Please design the spacer between the inner rings of two 6002 bearings on a gearbox output shaft. The shaft is 15 mm, up to 0.01 over, with a 0.4 mm lead-in chamfer. The bearings' facing sides are 28 mm apart. Their inner rings are 20.4 mm outside, and the fixed shields begin right beyond that.

A fixed spacer with a 27 mm bore and the same 28 mm length already separates the outer rings. Both bearings and both spacers are in the housing before the shaft is pressed through. Your piece therefore has to lie close enough to centre for the shaft to find it, and has to back the inner rings against the pressing force.

In service it turns with the shaft at 1,750 r/min, in a dry, greased housing. Yearly need: 150.

Two diameters do two jobs here. The middle is 26.4 mm, so before the shaft arrives the piece can drop only 0.3 mm inside the 27 mm bore. A 0.5 mm chamfer in its own bore and the shaft's 0.4 mm lead-in take up that offset. Once on the shaft, it turns clear of the outer spacer by the same 0.3 mm.

For 2 mm at each end it steps down to 19 mm, so that it touches only the inner rings and never the shields. After chamfers, each end keeps a land 1.15 mm wide to carry the pressing force.

The bore is 15.1 mm and slides over the shaft. The piece is 6061-T6, turned from tube, and faced to the same length as the outer spacer, because a difference would load the bearings against each other.

CAD program (CadQuery, mm):

```python
"""Inner spacer."""

import cadquery as cq

OUTPUT_BEARING = (15, 32, 9, 20.4)
OUTPUT_BEARINGS_X = [-60, -23]
SPACER_LENGTH, SPACER_BORE = OUTPUT_BEARINGS_X[1] - OUTPUT_BEARINGS_X[0] - OUTPUT_BEARING[2], 27
INNER_SPACER_D, INNER_SPACER_END = SPACER_BORE - 0.6, 2  # the outer spacer centres it, and its ends back the inner rings while the shaft is pressed in

ends = cq.Workplane("XY").circle(19 / 2).extrude(SPACER_LENGTH).edges("%CIRCLE").chamfer(0.3)
middle = (
    cq.Workplane("XY")
    .workplane(offset=INNER_SPACER_END)
    .circle(INNER_SPACER_D / 2)
    .extrude(SPACER_LENGTH - 2 * INNER_SPACER_END)
    .edges("%CIRCLE")
    .chamfer(0.5)
)

spacer = (
    ends.union(middle)
    .faces(">Z")
    .workplane()
    .hole(OUTPUT_BEARING[0] + 0.1)
    .faces("<Z or >Z")
    .edges(cq.selectors.RadiusNthSelector(0))
    .chamfer(0.5)
)

result = spacer
```
